Behind the rear panel of a medical cart, the terminals of a 230 V mains inlet must be shut off from hands and drips. From the inlet's centre on the panel's inner face, the inlet's body is 47 mm wide, 27 mm high and 46.5 mm deep, and the panel has clearance holes for two 4.2 mm tapping screws at 33 mm to left and right. A 7 mm mains lead leaves through an M16 cable gland that has to grip it and has 8 mm of thread behind its shoulder, and a 3 mm earth lead leaves on its own. The series is 40 a year.

I need an insulating cap that doesn't feed a fire, so it is ABS of grade V0. At 40 a year it is printed, standing on its closed end, with support under the two screw bosses, which jut out 12 mm near the top.

The room inside is 48 × 28 mm, half a millimetre a side round the inlet, and 67 mm deep. Behind the inlet that leaves 20.5 mm. The gland's thread reaches 5.5 mm past the wall, so 15 mm remain for terminals and the bend of the wires. The walls are 2.5 mm.

A boss on each side takes a screw from outside the panel, in a 3.3 mm hole 14 mm deep, so the guard can't come off without a tool. The bosses are 11 mm wide and leave 3.8 mm of plastic round the hole.

The gland sits in a 16.5 mm hole in the closed end, 8 mm off centre. That makes room for the earth lead's 4 mm hole beside it.

The part in FreeCAD (millimetres):

```python
"""Inlet guard."""

import FreeCAD as App
import Part
from FreeCAD import Vector

UP = Vector(0, 0, 1)
DOWN = Vector(0, 0, -1)

GLAND_D = 16
GUARD_WALL = 2.5
INLET_ROOM = (48, 28, 67)
inlet_gland, inlet_earth = (Vector(x, 0, -INLET_ROOM[2] - GUARD_WALL) for x in (8, -10))
inlet_bosses = [Vector(-33, 0, 0), Vector(33, 0, 0)]


def bore(places, d, depth, axis=UP):
    """Holes from each place along its screw's way."""
    return [Part.makeCylinder(d / 2, depth, place, -axis) for place in places]


def slot(spacing, d):
    """A slot's face about the origin, with its ends' centres spacing apart."""
    x, r = spacing / 2, d / 2
    edges = [
        Part.LineSegment(Vector(-x, -r, 0), Vector(x, -r, 0)).toShape(),
        Part.Arc(Vector(x, -r, 0), Vector(x + r, 0, 0), Vector(x, r, 0)).toShape(),
        Part.LineSegment(Vector(x, r, 0), Vector(-x, r, 0)).toShape(),
        Part.Arc(Vector(-x, r, 0), Vector(-x - r, 0, 0), Vector(-x, -r, 0)).toShape(),
    ]
    return Part.Face(Part.Wire(edges))


length, width, depth = INLET_ROOM
outer_length = length + 2 * GUARD_WALL
outer_width = width + 2 * GUARD_WALL
outer_depth = depth + GUARD_WALL

cap = Part.makeBox(outer_length, outer_width, outer_depth,
                   Vector(-outer_length / 2, -outer_width / 2, -outer_depth))
upright = [e for e in cap.Edges if e.BoundBox.ZLength > outer_depth / 2]
cap = cap.makeFillet(GUARD_WALL, upright)

ears = slot(2 * inlet_bosses[1].x, 11).extrude(Vector(0, 0, -14))
cap = cap.fuse(ears).removeSplitter()

cap = cap.cut(Part.makeBox(length, width, depth, Vector(-length / 2, -width / 2, -depth)))
holes = bore(inlet_bosses, 3.3, 14)
holes += bore([inlet_gland], GLAND_D + 0.5, GUARD_WALL, DOWN)
holes += bore([inlet_earth], 4, GUARD_WALL, DOWN)
for hole in holes:
    cap = cap.cut(hole)

result = cap.removeSplitter()
Part.show(result)
```
